This wheel drives a rubber track of 63.5 mm pitch at 76 rpm, with 115 N m continuous and 300 N m at peak. Ten pitches go round it, and the track's cords lie 9 mm outside its inner face. The track has pockets 36 mm long, 24 mm wide and 15 mm deep between two rows of guide horns that stand 26 mm apart at their roots. The shaft is 30 mm across with a key 8 x 7 x 50. A spacer and a washer clamp the wheel, 30 mm either side of the track's centre plane. Mud and stones go through the mesh. We use 400 a year.

Ten pitches put the cords on a radius of 10 x 63.5 / 2π = 101 mm, so the rim that carries the track's inner face is 92 mm. The teeth stand 13 mm high in the 15 mm pockets. They are 22 mm wide, which leaves 1 mm a side in the pocket and 2 mm to the horns.

At peak one tooth may take all 3 kN at its tip. Its root is 26 mm long, so the stress is about 16 MPa, and the pocket still has 10 mm to spare for mud and pitch error.

Ductile iron stands knocks from stones, and sand casting gives teeth and spokes in one step. Five spokes, 16 wide in a 12 mm web, see about 60 MPa at peak and let mud fall through. Draft is 1.5 degrees from the middle plane.

Only the hub is machined: faced to 60 mm, bored to 30 and broached for the key. The teeth stay as cast.

The model, in build123d:

```python
"""Sprocket."""

import math
from build123d import *

LEAD = 0.5  # chamfer on turned edges
TRACK_PITCH = 63.5
TRACK_IN = 9
SPROCKET_TEETH = 10
SPROCKET_R = SPROCKET_TEETH * TRACK_PITCH / math.tau - TRACK_IN
WHEEL_RIM = 22  # rim and teeth run between the track's horns
B6206 = (30, 62, 16, 41)
KEY_8 = (8, 7, 50, 4, 3.3)
SPROCKET_HUB, SPROCKET_HALF, SPROCKET_WEB, SPROCKET_RIM_R, SPOKES, SPOKE_W = 52, 30, 12, 78, 5, 16
TOOTH_H, TOOTH_ROOT, TOOTH_TIP = 13, 26, 12
DRAFT, CAST_STOCK, CAST_FILLET = 1.5, 2, 4


def steps(z, *lengths):
    """The (radius, z) corners of a row of (diameter, end) lengths that starts at z."""
    corners = []
    for d, end in lengths:
        corners += [(d / 2, z), (d / 2, end)]
        z = end
    return corners


def half_section(outside, inside=None, lead=LEAD):
    """Half of a turned piece, with a lead-in chamfer on every square outer corner."""
    ring = outside + (inside[::-1] if inside else [(0, outside[-1][1]), (0, outside[0][1])])
    ring = [Vector(corner) for corner in ring]
    points = []
    for before, corner, after in zip(ring[-1:] + ring, ring, ring[1:] + ring[:1]):
        into, away = corner - before, after - corner
        if lead and corner.X > 0 and min(into.length, away.length) > 0.1 and into.normalized().cross(away.normalized()).Z > 0.999:
            cut = min(lead, 0.4 * into.length, 0.4 * away.length)
            points += [corner - into.normalized() * cut, corner + away.normalized() * cut]
        else:
            points.append(corner)
    with BuildSketch(Plane.XZ) as section:
        Polygon(*points, align=None)
    return section.sketch


def sleeve_section(bore, outside, length, lead=LEAD, z=0):
    return half_section(steps(z, (outside, z + length)), steps(z, (bore, z + length)), lead)


def keyway(key, d):
    """A hub's keyway, on the +X side."""
    with BuildSketch() as way:
        Rectangle(d / 2 + key[4], key[0], align=(Align.MIN, Align.CENTER))
    return way.sketch


def wheel_section(hub_r, hub_half, web, rim_r, outside_r):
    """Half of a cast wheel: hub, web and rim, drafted from the middle."""
    lean = math.tan(math.radians(DRAFT))
    half = [(outside_r - lean * WHEEL_RIM / 2, WHEEL_RIM / 2), (rim_r + 1, WHEEL_RIM / 2), (rim_r, web / 2),
            (hub_r + lean * (hub_half - web / 2), web / 2), (hub_r, hub_half), (0, hub_half)]
    with BuildSketch(Plane.XZ) as section:
        Polygon(*[(r, -z) for r, z in half[::-1]], (outside_r, 0), *half, align=None)
        fillet([v for v in section.vertices() if abs(abs(v.Y) - web / 2) < 0.01], CAST_FILLET - 1)
    return section.sketch


def sprocket_casting():
    tip = SPROCKET_R + TOOTH_H
    with BuildSketch() as teeth:
        Circle(SPROCKET_R - 0.1)
        with PolarLocations((SPROCKET_R - 2 + tip) / 2, SPROCKET_TEETH):
            Polygon(*[(x * (TOOTH_H + 2) / 2, y / 2) for x, y in ((-1, -TOOTH_ROOT), (1, -TOOTH_TIP), (1, TOOTH_TIP), (-1, TOOTH_ROOT))], align=None)
        fillet([v for v in teeth.vertices() if abs(v.Y) > 0.01], CAST_FILLET)
    with BuildSketch() as windows:
        Circle(SPROCKET_RIM_R - CAST_FILLET)
        Circle(SPROCKET_HUB / 2 + 2 * CAST_FILLET, mode=Mode.SUBTRACT)
        with PolarLocations(SPROCKET_RIM_R / 2, SPOKES):
            Rectangle(SPROCKET_RIM_R, SPOKE_W, mode=Mode.SUBTRACT)
        fillet(windows.vertices(), 2 * CAST_FILLET)
    with BuildPart() as casting:
        extrude(teeth.sketch, amount=SPROCKET_HALF + CAST_STOCK, taper=DRAFT)
        extrude(Plane.XY.offset(WHEEL_RIM / 2) * windows.sketch, amount=WHEEL_RIM / 2, dir=(0, 0, -1), taper=DRAFT, mode=Mode.SUBTRACT)
        mirror(about=Plane.XY)
        revolve(wheel_section(SPROCKET_HUB / 2, SPROCKET_HALF + CAST_STOCK, SPROCKET_WEB, SPROCKET_RIM_R, tip + 2), mode=Mode.INTERSECT)
    return casting.part


with BuildPart() as sprocket:
    add(sprocket_casting())
    revolve(sleeve_section(B6206[0], 3 * SPROCKET_R, 2 * SPROCKET_HALF, z=-SPROCKET_HALF), mode=Mode.INTERSECT)
    extrude(keyway(KEY_8, B6206[0]), amount=SPROCKET_HALF, both=True, mode=Mode.SUBTRACT)

result = sprocket.part
```
